This part centres the rotor of a drone's direct-drive motor and holds it down against a lift of up to 560 N at 2,000 rpm; drive torque passes outside it. Heights are from the motor's underside. Two 6003 bearings, bore 17 mm, sit at 2 to 12 and 22 to 32, and a 17 by 1 mm circlip to DIN 471 bears under the lower one. The rotor's hub has an 18 mm bore from 32 to 52, and the propeller's yoke, which stands on the hub, is centred by a 22 mm bore. A cover closes the bottom at -2.2. The motor works in rain and spray, and the year's output is 20,000.

Lift has to go from hub to circlip without relying on a press fit. The shaft therefore enters the hub from above and has a head 3 mm high, whose underside rests on the hub at 52: the hub pushes up on the head, and the circlip pulls on the lower bearing. The same head, 21.9 mm across, centres the yoke.

Below it, an 18.03 mm seat presses into the 18 mm bore with 0.03 mm of interference. A short taper leads down to 17 mm for both bearings. The circlip's groove is 16.2 mm across and 1.1 wide; its shoulder of 21 mm² sees 560 / 21 = 27 MPa. The end at -1.5 clears the cover by 0.7 mm.

All diameters step down one way, so it is turned in one chucking from 420 stainless, which resists the spray. The seats for bearings and hub are then ground.

The model, in FreeCAD:

```python
"""Motor shaft."""

import FreeCAD as App
import Part
from FreeCAD import Vector

SHAFT_D, MAIN_BEARING, BEARING_Z = 17, (17, 35, 10), (2, 22)  # 6003
HUB_TOP = 52


def turn(*corners):
    """Revolves a profile of (radius, distance along the axis)."""
    points = [Vector(u, 0, v) for u, v in corners]
    profile = Part.Face(Part.makePolygon(points + points[:1]))
    return profile.revolve(Vector(0, 0, 0), Vector(0, 0, 1), 360)


BEARING_TOP = BEARING_Z[1] + MAIN_BEARING[2]
HUB_BORE = 18
PILOT_D = 22
SHAFT_END, SHAFT_SEAT_D, CIRCLIP_GROOVE = -1.5, HUB_BORE + 0.03, (16.2, 1.1)  # DIN 471 17x1

r, seat, groove, head = SHAFT_D / 2, SHAFT_SEAT_D / 2, CIRCLIP_GROOVE[0] / 2, PILOT_D / 2 - 0.05
z1 = BEARING_Z[0] + 0.1
z0 = z1 - CIRCLIP_GROOVE[1]

result = turn((0, SHAFT_END), (r - 0.5, SHAFT_END), (r, SHAFT_END + 0.5), (r, z0), (groove, z0), (groove, z1), (r, z1), (r, BEARING_TOP + 0.5),
              (seat, BEARING_TOP + 2), (seat, HUB_TOP), (head, HUB_TOP), (head, HUB_TOP + 3), (0, HUB_TOP + 3))
Part.show(result)
```
